Each track roller runs on two 6204 ball bearings on a fixed axle of 19.98 mm. Design what keeps their inner rings apart.

With the roller's middle as datum, the outer rings rest against shoulders 14 mm to each side, and the inner rings' near faces lie in the same planes. The inner rings are 28.6 mm outside. Between the bearings the roller is bored 40 mm and turns; your part stands still.

On assembly the whole stack on the axle is clamped endwise with up to 10 kN. None of this may load the balls sideways. The space is sealed and greased. The yearly need is 1,200.

Length is what matters here. The outer rings' shoulders are 28 mm apart, so the spacer is 28 mm long too. A shorter one would let the clamping force pull the inner rings together and press the balls sideways.

It is a plain ring, turned from hollow S355 bar and blackened. The 20.2 mm bore slips over the axle. The 25 mm outside stays within the inner rings' 28.6 mm, so it touches nothing that turns, and it clears the roller's bore by 7.5 mm. The inner rings' own bore corners take up to 1.5 mm, so each end may bear only from 23 to 24 mm across. The clamping stress is then 10,000 N over 36.9 mm², or 271 MPa, which S355 with its yield point of 355 MPa bears without hardening. Chamfers of 0.5 mm keep burrs off the bearing faces.

The part in FreeCAD (millimetres):

```python
"""Roller spacer. z runs along the axle from one end; the roller's middle is at z = 14."""

import FreeCAD as App
import Part
from FreeCAD import Vector

SMALL = 20
SLIP = 0.4
LEAD = 1
BEARING_W = 14
LIP_D = 25
LIP_W = 7
ROLLER_W = 70


def ring(outer, inner, length, lead=LEAD):
    part = Part.makeCylinder(outer / 2, length)
    part = part.cut(Part.makeCylinder(inner / 2, length))
    rims = [e for e in part.Edges if isinstance(e.Curve, Part.Circle)]
    return part.makeChamfer(lead, rims)


width = ROLLER_W

result = ring(LIP_D, SMALL + SLIP / 2, width - 2 * (LIP_W + BEARING_W), LEAD / 2)
Part.show(result)
```
